The rear end of a drone's battery case needs a closure that also carries its power socket and pressure vent. The case is a rectangular tube, 35 x 100 mm outside and 32 x 97 mm inside, with M3 screws through the middle of its top and bottom walls 4 mm from the end; from the closure's centre, the socket's 12.6 x 28.6 mm body sits upright 10 mm below, held at 20 mm above and below its own middle by M3 posts, and an M12 vent with a 15 mm hexagon nut inside sits 26 mm above. It holds a 1.5 kg pack in hard landings, works in rain, and is needed 300 times a year.

A 3 mm face closes the tube flush with its outside, and an 8 mm spigot enters it with 0.3 mm of play for glue. The case screws meet the spigot halfway along.

The spigot is hollowed by a 25 x 72 mm pocket. This makes room for the socket's body and lets the vent's nut turn, with about 1 mm to spare at its end. Above and below the pocket, 12 mm of solid metal remains for M3 threads 8 mm deep.

The socket drops into a 13 x 29 mm slot. Its posts screw into threads tapped through the 3 mm face, and the vent has a plain 12.3 mm hole. The slot leaves a 0.2 mm gap round the socket's body, which by itself would let rain in to the pack, so the socket's 18 x 48 mm flange is bedded on the face in a bead of neutral-cure silicone sealant, which doesn't corrode the contacts. The bead runs round the slot, inside the posts, on the 2.5 mm of face that the flange covers at either side, and must cure before the pack goes out in rain. Thread lock seals the posts' threads. Face, spigot and pocket are milled from two sides in 6061-T6, and the end threads are tapped in a jig. The 5.5 mm pocket corners suit a stout cutter.

The model, in FreeCAD:

```python
"""Socket cap. The origin is the centre of its outer face; y is up, and z runs into the case."""

import FreeCAD as App
import Part
from FreeCAD import Vector

PITCH = {3: 0.5, 4: 0.7, 5: 0.8, 12: 1.5, 16: 1.5, 42: 1.5}
CLEAR = {3: 3.4, 4: 4.5, 5: 5.5, 12: 12.3}
Y = Vector(0, 1, 0)
Z = Vector(0, 0, 1)
CASE_W = 35
CASE_H = 100
CASE_WALL = 1.5
CASE_R = 4
END_T, END_SPIGOT, END_POCKET, END_PLAY = 3, 8, (25, 72, 5.5), 0.3
END_SPIGOT_SIZE = (CASE_W - 2 * (CASE_WALL + END_PLAY), CASE_H - 2 * (CASE_WALL + END_PLAY), CASE_R - CASE_WALL)
END_SCREW_Y = END_T + END_SPIGOT / 2
# Bores: at, along, d, depth, kind
END_HOLES = [(Vector(0, s * (CASE_H / 2 - CASE_WALL - END_PLAY), END_SCREW_Y), Y * -s, 3, 8, "tap") for s in (-1, 1)]
PORT_Y = -10
PORT_W = 13  # 0.2 mm clear round the socket's body; sealant under its flange keeps rain out
PORT_H = 29
PORT_SCREW = 20
VALVE_Y = 26
PORT_SPOTS = [(0, PORT_SCREW), (0, -PORT_SCREW)]
PORT_HOLES = [
    *((Vector(x, PORT_Y + y, 0), Z, 3, END_T, "tap through") for x, y in PORT_SPOTS),
    (Vector(0, VALVE_Y, 0), Z, CLEAR[12], END_T, "drill"),
]


def rounded_block(width, height, radius, z, depth):
    block = Part.makeBox(width, height, depth, Vector(-width / 2, -height / 2, z))
    corners = [e for e in block.Edges if abs(e.CenterOfMass.z - (z + depth / 2)) < 0.01]
    return block.makeFillet(radius, corners)


def drill(shape, holes):
    """Threads stand at their major diameter; under a blind one the core hole runs three pitches on."""
    for at, way, d, depth, kind in holes:
        shape = shape.cut(Part.makeCylinder(d / 2, depth + 0.2, at - way * 0.2, way))
        if kind == "tap":
            shape = shape.cut(Part.makeCylinder((d - PITCH[d]) / 2, depth + 3 * PITCH[d], at, way))
    return shape


def make_battery_cap():
    plate = rounded_block(CASE_W, CASE_H, CASE_R, 0, END_T)
    spigot = rounded_block(*END_SPIGOT_SIZE, END_T, END_SPIGOT)
    rim = [e for e in spigot.Edges if abs(e.CenterOfMass.z - (END_T + END_SPIGOT)) < 0.01]
    spigot = spigot.makeChamfer(0.5, rim)
    spigot = spigot.cut(rounded_block(*END_POCKET, END_T, END_SPIGOT))
    return drill(plate.fuse(spigot).removeSplitter(), END_HOLES)


def make_port():
    r = PORT_W / 2
    top = PORT_Y + PORT_H / 2
    bottom = PORT_Y - PORT_H / 2
    a, b = Vector(r, bottom + r, 0), Vector(r, top - r, 0)
    c, d = Vector(-r, top - r, 0), Vector(-r, bottom + r, 0)
    outline = Part.Wire([
        Part.LineSegment(a, b).toShape(),
        Part.Arc(b, Vector(0, top, 0), c).toShape(),
        Part.LineSegment(c, d).toShape(),
        Part.Arc(d, Vector(0, bottom, 0), a).toShape(),
    ])
    return Part.Face(outline).extrude(Z * END_T)


cap = make_battery_cap().cut(make_port())
cap = drill(cap, PORT_HOLES)

result = cap
Part.show(result)
```
